Design the fixed upper part of the left tail panel for a twin-boom drone. It stands a metre behind the wing, so every gram counts.

Datum: the apex, where both panels' leading edges would meet. x runs down the panel, y aft, z outward. The piece reaches from x 12 to x 280, where the lower length joins and needs locating. The section is symmetrical, with a 180 mm chord, 21.6 mm thick.

Two metal straps, 18 mm wide, tie it to the right panel. They lie on its inner side in the plane z -11, centred on y 50 and 90, and end at x 48; each has an M3 screw at x 38, undone only for repairs. A 12 mm carbon tube runs on y 30, z 0 from x 16 downward. A fairing is bonded over the upper end.

The moving surface starts at x 36 and hinges on y 130, z 5, with one hinge at x 83: leaf 24 x 17 x 1.2 mm. Air load is 15 N either way. 60 a year, outdoors.

Fifteen newtons over 268 mm is little, and the carbon tube takes the bending, so the skin can be 0.9 mm. Sintered PA12 gives that skin with its ribs and seats in one piece. Four windowed ribs, 1.2 mm thick, hold the shape and guide the tube. At y 30 the panel is just under 20 mm thick, which leaves room for the 12.3 mm bore.

The straps need a flat face, but the section is curved. Two pads, 20 mm wide, stand slightly proud of the skin at z -11. Behind each lies a solid post with a hole for an M3 threaded insert, since bare nylon makes a poor M3 thread.

The upper end is closed by a 1.5 mm wall. At x 280 a lip 10 mm long enters the lower length and lines the two up. The rear is cut back for the moving surface from x 35, with 1 mm of end gap. The stub of trailing edge that stays between x 12 and x 35 is up to 12.4 mm thick aft of y 130. Solid, its 340 mm² over 23 mm would be 7.8 cm³, or about 7.5 g, which is too heavy for this place. So it is hollow as far as y 168, with a 0.9 mm skin and a 1.2 mm rib at x 35, and open forward so that the powder runs out. The hollow takes 239 mm² over 20.3 mm, or 4.9 cm³, and saves about 4.7 g.

The model, in CadQuery:

```python
"""Left upper tail."""

import math
import cadquery as cq

FAR = 600  # beyond any piece
BOND = 0.15  # glue line
RIB_T = 1.2
LAP = 10
LAP_T = 1.1
SLIM_SPAR_D = 12
RUDDERVATOR = (36, 280, 598)
RUDDERVATOR_HINGES = (83, 318, 552)
HINGE_GAP, END_GAP, SURFACE_SKIN = 0.4, 1, 0.9
KNUCKLE_D = 6
HINGE_W = 24
LEAF_L = 17
LEAF_T = 1.2
TAIL_LEAVES = (190, -16)
TAIL_CHORD = 180
TAIL_THICK = 21.6
TAIL_EDGE = 1.2
TAIL_TOP, TAIL_JOINT, TAIL_HINGE, TAIL_SPAR = 12, 280, (130, 5), (16, 30)
TAIL_LEAD_Y = 108
TAIL_STUB_END = (168, 1)  # y and half height where the hollow in the stub of trailing edge ends
APEX_PLATE_Y = (50, 90)
APEX_PLATE_W = 18
APEX_SEAT = -11
APEX_SCREW = 38
APEX_PLATE_END = 48
INSERT_L = {3: 5, 4: 8}


def cos(angle):
    return math.cos(math.radians(angle))


def about(middle, width):
    return middle - width / 2, middle + width / 2


def block(x, y, z):
    """A box between two values on each axis."""
    return (
        cq.Workplane("XY")
        .box(x[1] - x[0], y[1] - y[0], z[1] - z[0], centered=False)
        .translate((x[0], y[0], z[0]))
    )


def boss(d, start, plane, length):
    """A round bar, along the normal of the named plane."""
    return cq.Workplane(plane, origin=start).circle(d / 2).extrude(length)


def steps(a, b, step):
    count = max(round((b - a) / step), 3)
    return [a + (b - a) * k / count for k in range(count + 1)]


def spar_hole(spar, x0, x1):
    y, z, d = spar
    return boss(d + 2 * BOND, (x0, y, z), "YZ", x1 - x0)


def lap(body, end, skin, hinge, reach=LAP):
    """The lip that sets the next length's incidence and carries its skin. body: the section between two stations, so far under the skin."""
    return (
        body(end - 1, end + reach, skin + BOND)
        .cut(body(end - 2, end + reach + 1, skin + BOND + LAP_T))
        .cut(block(about(end, 60), (hinge - 6, FAR), (-60, 60)))
    )


def cove_walls(span, hinges):
    """In a hinge frame: the rear web, the ribs that end it, and a block for each hinge."""
    walls = block((span[0] - RIB_T - END_GAP, span[1] + RIB_T + END_GAP), (-HINGE_GAP - RIB_T, FAR), about(0, 60))
    for x in hinges:
        walls = walls.union(block(about(x, HINGE_W + 5), (-LEAF_L - 3, 0), (-6, 20)))
    return walls


def cove(span, hinges, leaf):
    """In a hinge frame: the space for the surface, with each knuckle's notch and the slot for its leaf."""
    space = block((span[0] - END_GAP, span[1] + END_GAP), (-HINGE_GAP, FAR), about(0, 60))
    for x in hinges:
        notch = boss(KNUCKLE_D + 0.8, (x - HINGE_W / 2 - 0.5, 0, 0), "YZ", HINGE_W + 1)
        slot = (
            block(about(0, HINGE_W + 2 * BOND), (0, LEAF_L + 0.5), about(0, LEAF_T + 2 * BOND))
            .rotate((0, 0, 0), (1, 0, 0), leaf)
            .translate((x, 0, 0))
        )
        space = space.union(notch).union(slot)
    return space


def tail_half(y):
    """Half the thickness of the symmetric section."""
    u = y / TAIL_CHORD
    return 5 * TAIL_THICK * (0.2969 * math.sqrt(u) - 0.126 * u - 0.3516 * u ** 2 + 0.2843 * u ** 3 - 0.1015 * u ** 4)


def tail_body(x0, x1, depth=0):
    knee = TAIL_HINGE[0]
    ys = [knee * (1 - cos(a)) for a in steps(0, 90, 10)]
    flank = [(y + 2 * depth * (1 - y / knee), tail_half(y) - depth * min(1, math.sqrt(y / 12))) for y in ys]
    points = [(y, -z) for y, z in flank[:0:-1]] + flank
    outline = cq.Workplane("YZ", origin=(x0, 0, 0)).spline(points, parameters=list(range(len(points))))
    if not depth:
        outline = outline.lineTo(TAIL_CHORD, TAIL_EDGE / 2).lineTo(TAIL_CHORD, -TAIL_EDGE / 2)
    return outline.close().extrude(x1 - x0)


def tail_ribs(stations):
    ribs = cq.Workplane("XY")
    for x in stations:
        rib = cq.Workplane("YZ", origin=(x, 0, 0)).rect(FAR, 60)
        for y, length, high in ((14, 12, 7), (68, 50, 11), (TAIL_LEAD_Y + 1, 24, 7)):
            rib = rib.moveTo(y, 0).slot2D(length, high)
        rib = rib.extrude(RIB_T / 2, both=True)
        ribs = ribs.add(rib.union(block(about(x, 5), about(TAIL_SPAR[1], SLIM_SPAR_D + 3), (-30, 30))))
    return ribs.combine()


TAIL_HINGE_LINE = (0, *TAIL_HINGE)
TAIL_SPAR_HOLE = (TAIL_SPAR[1], 0, SLIM_SPAR_D)


def make_left_upper_tail():
    span, hinges = (RUDDERVATOR[0], FAR), RUDDERVATOR_HINGES[:1]

    inside = tail_ribs([TAIL_TOP + 12, 110, 195, TAIL_JOINT - RIB_T / 2])
    inside = inside.union(block((0, TAIL_TOP + 1.5), (-10, FAR), (-30, 30)))
    for y in APEX_PLATE_Y:
        inside = inside.union(boss(10, (APEX_SCREW, y, -30), "XY", 60))
    inside = inside.union(cove_walls(span, hinges).translate(TAIL_HINGE_LINE))

    panel = tail_body(TAIL_TOP, TAIL_JOINT)
    for y in APEX_PLATE_Y:  # flat pads for the apex plates
        panel = panel.union(block((TAIL_TOP + 3, APEX_PLATE_END + 1), about(y, APEX_PLATE_W + 2), (APEX_SEAT, -8)))
    panel = panel.cut(tail_body(0, TAIL_JOINT + 1, SURFACE_SKIN).cut(inside))

    top, knee, (end, low) = TAIL_TOP + 1.5, TAIL_HINGE[0], TAIL_STUB_END
    high = tail_half(knee) - SURFACE_SKIN
    stub = (  # the stub of trailing edge is hollow too, and open forward for the powder
        cq.Workplane("YZ", origin=(top, 0, 0))
        .polyline([(knee, -high), (end, -low), (end, low), (knee, high)])
        .close()
        .extrude(span[0] - END_GAP - RIB_T - top)
    )
    panel = panel.cut(stub)

    panel = panel.union(lap(tail_body, TAIL_JOINT, SURFACE_SKIN, TAIL_HINGE[0]))
    panel = panel.cut(spar_hole(TAIL_SPAR_HOLE, TAIL_SPAR[0] - 2, FAR))
    for y in APEX_PLATE_Y:
        panel = panel.cut(boss(4, (APEX_SCREW, y, APEX_SEAT), "XY", INSERT_L[3] + 3))
    return panel.cut(cove(span, hinges, TAIL_LEAVES[0]).translate(TAIL_HINGE_LINE))


result = make_left_upper_tail()
```
